- Two of these hang a platform's safety gate on a guard upright, one above and one below the hinge barrel.
- Datum: the hinge axis, which is vertical. Its pivot is a 10 mm shoulder screw.
- The upright is a round tube, 25.4 mm in diameter, with its centre 51 mm to the left and 20.6 mm to the rear.
- The gate's own 22.2 mm stile stands 22.2 mm directly behind the axis when shut, and swings 98 degrees round it, away from the upright. It passes both lugs.
- Load: 500 N rearward on the top of the gate, 561 mm above the lower lug. The gate's far side leans on a stop, which takes half of it, but only 228 mm above the lower lug. With the lugs 237 mm apart, the upper one takes (500 × 561 − 250 × 228) / 237 = 943 N rearward.
- Damp air; 600 a year.

What limits this lug is the gate's stile, which passes 11.1 mm from the hinge axis. The eye therefore has a radius of 10.5 mm. The body is 17 mm wide, which leaves about 1 mm to the shut stile.

The lug runs straight from the axis to the upright, 55 mm between centres. Its end is cut to the tube's 12.7 mm radius, so it locates itself for welding.

The crosswise part of the load, 874 N, acts 42 mm from the tube's face. In 6.35 mm plate that gives 874 × 42 / 306 = 120 MPa, fine for S235, which yields at 235 MPa.

The pivot hole is 10.3 mm, enough for the screw to turn and for a little misalignment between two welded lugs. The shape is flat and symmetrical, so one laser-cut piece serves above and below.

The part in FreeCAD (millimetres):

```python
"""Hinge lug. From the hinge's axis along +x to the upright, which it saddles."""

import FreeCAD as App
import Part
from FreeCAD import Vector

THICK = 6.35
PIVOT_HOLE = 10.3
RAIL_X = 221
UPRIGHT_Y = 1010
TOP_RAIL_D, RAIL_D = 25.4, 22.225
GATE_XS = (-170, 183)
GATE_Y = UPRIGHT_Y + (TOP_RAIL_D - RAIL_D) / 2
HINGE = Vector(GATE_XS[0], GATE_Y - RAIL_D, 1835)
UPRIGHT_FROM_HINGE = Vector(-RAIL_X - HINGE.x, UPRIGHT_Y - HINGE.y, 0)

reach = UPRIGHT_FROM_HINGE.Length
lug = Part.makeCylinder(10.5, THICK)
lug = lug.fuse(Part.makeBox(reach - 10.5, 17, THICK, Vector(0, -17 / 2, 0)))
lug = lug.cut(Part.makeCylinder(TOP_RAIL_D / 2, THICK, Vector(reach, 0, 0)))
lug = lug.cut(Part.makeCylinder(PIVOT_HOLE / 2, THICK))

result = lug.removeSplitter()
Part.show(result)
```
